The left temple of a pair of sunglasses begins as a short metal arm. This part continues it over the ear and grips the head.

- Datum: centre of the arm's end face, which is 4.4 mm high and 2.66 mm thick; 0.6 mm chamfers above and below it lead to the arm's full 5.6 mm. The middle of the head lies 72 mm inward; the arm points 2.5 degrees outward.
- A tang runs 11 mm back from the datum. At its tip it measures 3.4 x 1.6 mm with 0.4 mm corners, and it widens toward the datum by 0.5 degrees a side. Plating and lacquer then add about 0.04 mm to its height and thickness.
- An M1.2 thread crosses the tang 4.9 mm behind the datum. Its screw has a 2.5 mm head and must not show from outside.
- The top of the ear is about 65 mm behind the datum.
- Heads are 150 to 160 mm wide; grip 1 to 4 N.
- Load: 2 N at the tip, any direction.
- It lies against skin, with sweat and sun cream, and should be light.
- 30,000 a year.

Skin contact and low weight point to plastic: black PA6, injection moulded, 3.6 mm thick.

The socket is 11.4 mm deep, so the plastic meets the arm's end face before the tang reaches the bottom. It follows the tang's taper but is about 0.03 mm smaller than the bare tang, or 0.07 mm once that is coated, and the part is pressed on warm so that it cannot rock. The taper also frees the mould's core. Walls beside the socket are at least 0.8 mm, but 0.7 mm under the screw's head. The screw enters from the inner face, through a 1.4 mm hole with a shallow seat for its head.

To grip, the part curves inward by 27.5 degrees in two arcs, which brings the tip 24 mm in; any head in the range has to spread it. Behind the ear it turns down about 40 degrees.

It slims to about 3.5 mm high near the ear and flares again at the tip. With 2 N at the tip, the hollow section at the socket's end, just past the tang, sees 182 N mm over about 9 mm³, or 20 MPa.

The part in FreeCAD (millimetres):

```python
"""Left ear piece."""

import math

import FreeCAD as App
import Part
from FreeCAD import Vector

EAR_SCREW_CLEAR = 1.4
TANG_H = 3.4
TANG_T = 1.6
TANG_R = 0.4
TANG_TAPER = 0.5
EAR_TOP = [(0, 2.9), (-26, 2.1), (-45, 1.6), (-60, 0.7), (-71, -2.1), (-81.5, -8.1), (-92, -15.6), (-102.5, -23.2)]
EAR_UNDER = [(0, -2.9), (-27, -2.3), (-46, -2.1), (-61, -2.8), (-71, -5.9), (-82, -14.4), (-96.3, -29.5)]
EAR_POINT = (-101.5, -28.8)
EAR_BENDS = [(325, 8.5), (131, 19)]  # radius and angle, toward the head
EAR_T, EAR_EDGE_R, EAR_TIP_R = 3.6, 1, 1.5
EAR_SCREW_X, EAR_SINK_D, EAR_SINK = -4.9, 2.8, 0.25
SOCKET_L, SOCKET_GRIP = 11.4, 0.04  # smaller than the tang, whose coats add as much again; pushed on warm


def tang_profile(x, r):
    """The tang's outline at x, its corners of radius r about fixed centres."""
    y, z = TANG_T / 2 - TANG_R, TANG_H / 2 - TANG_R
    edges = []
    last = Vector(x, y + r, -z)
    for i, (cy, cz) in enumerate([(y, z), (-y, z), (-y, -z), (y, -z)]):
        start, middle, end = [
            Vector(x, cy + r * math.cos(math.radians(a)), cz + r * math.sin(math.radians(a)))
            for a in (90 * i, 90 * i + 45, 90 * i + 90)
        ]
        edges.append(Part.LineSegment(last, start).toShape())
        edges.append(Part.Arc(start, middle, end).toShape())
        last = end
    return Part.Wire(edges)


def tang(length, grip=0):
    r = TANG_R - grip / 2
    growth = (length + 1) * math.tan(math.radians(TANG_TAPER))
    return Part.makeLoft([tang_profile(-length, r), tang_profile(1, r + growth)], True, True)


def ear_line(y):
    """The ear piece's curve from above, y outside its middle."""
    x, heading = 0, math.pi
    points = [Vector(x, y, -40)]
    offset = y
    for r, angle in EAR_BENDS:
        half = math.radians(angle) / 2
        chord = 2 * (r + offset) * math.sin(half / 2)
        for _ in range(2):  # the middle of the bend, then its end
            x += chord * math.cos(heading + half / 2)
            y += chord * math.sin(heading + half / 2)
            heading += half
            points.append(Vector(x, y, -40))
    points.append(Vector(x + 40 * math.cos(heading), y + 40 * math.sin(heading), -40))
    return points


def round_end(edge, target, r):
    """The edge cut short, and the arc from it onto the line from its old end to target."""
    first, last = edge.FirstParameter, edge.LastParameter
    corner = edge.valueAt(last)
    along = (target - corner).normalize()
    back = edge.tangentAt(last).normalize() * -1
    line_in = (back - along * back.dot(along)).normalize()
    low, high = (first + last) / 2, last
    for _ in range(50):
        middle = (low + high) / 2
        start = edge.valueAt(middle)
        tangent = edge.tangentAt(middle).normalize()
        edge_in = (along - tangent * along.dot(tangent)).normalize()
        centre = start + edge_in * r
        if (centre - corner).dot(line_in) > r:
            low = middle
        else:
            high = middle
    short = edge.Curve.toShape(first, middle)
    arc = Part.Arc(
        start,
        centre - (edge_in + line_in).normalize() * r,
        centre - line_in * r,
    ).toShape()
    return short, arc


def spline(points):
    curve = Part.BSplineCurve()
    curve.interpolate(points)
    return curve.toShape()


def line(start, end):
    return Part.LineSegment(start, end).toShape()


def ear_side():
    """The ear piece's outline from the side, its tip rounded."""
    top_points = [Vector(x, 40, z) for x, z in EAR_TOP]
    under_points = [Vector(x, 40, z) for x, z in EAR_UNDER]
    point = Vector(EAR_POINT[0], 40, EAR_POINT[1])
    top, top_arc = round_end(spline(top_points), point, EAR_TIP_R)
    under, under_arc = round_end(spline(under_points), point, EAR_TIP_R)
    _, point_arc = round_end(line(top_points[-1], point), under_points[-1], EAR_TIP_R)
    top_end = top_arc.valueAt(top_arc.LastParameter)
    under_end = under_arc.valueAt(under_arc.LastParameter)
    return Part.Wire(
        [
            top,
            top_arc,
            line(top_end, point_arc.valueAt(point_arc.FirstParameter)),
            point_arc,
            line(point_arc.valueAt(point_arc.LastParameter), under_end),
            under_arc,
            under,
            line(under_points[0], top_points[0]),
        ]
    )


def make_left_ear_piece():
    inner, outer = ear_line(-EAR_T / 2), ear_line(EAR_T / 2)
    side = Part.Face(ear_side()).extrude(Vector(0, -80, 0))
    outline = Part.Wire(
        [
            Part.Arc(inner[0], inner[1], inner[2]).toShape(),
            Part.Arc(inner[2], inner[3], inner[4]).toShape(),
            line(inner[4], inner[5]),
            line(inner[5], outer[5]),
            line(outer[5], outer[4]),
            Part.Arc(outer[4], outer[3], outer[2]).toShape(),
            Part.Arc(outer[2], outer[1], outer[0]).toShape(),
            line(outer[0], inner[0]),
        ]
    )
    plan = Part.Face(outline).extrude(Vector(0, 0, 80))
    ear = side.common(plan)
    long_edges = [
        edge
        for face in ear.Faces
        if isinstance(face.Surface, Part.SurfaceOfExtrusion)
        for edge in face.Edges
        if not isinstance(edge.Curve, Part.Line)
    ]
    ear = ear.makeFillet(EAR_EDGE_R, long_edges)
    ear = ear.cut(tang(SOCKET_L, SOCKET_GRIP))

    # screw hole into the socket, its head sunk into the inner side
    hole = Part.makeCylinder(EAR_SCREW_CLEAR / 2, EAR_T / 2, Vector(EAR_SCREW_X, 0, 0), Vector(0, -1, 0))
    sink = Part.makeCylinder(
        EAR_SINK_D / 2, EAR_T / 2, Vector(EAR_SCREW_X, EAR_SINK - EAR_T / 2, 0), Vector(0, -1, 0)
    )
    return ear.cut(hole).cut(sink)


result = make_left_ear_piece()
Part.show(result)
```
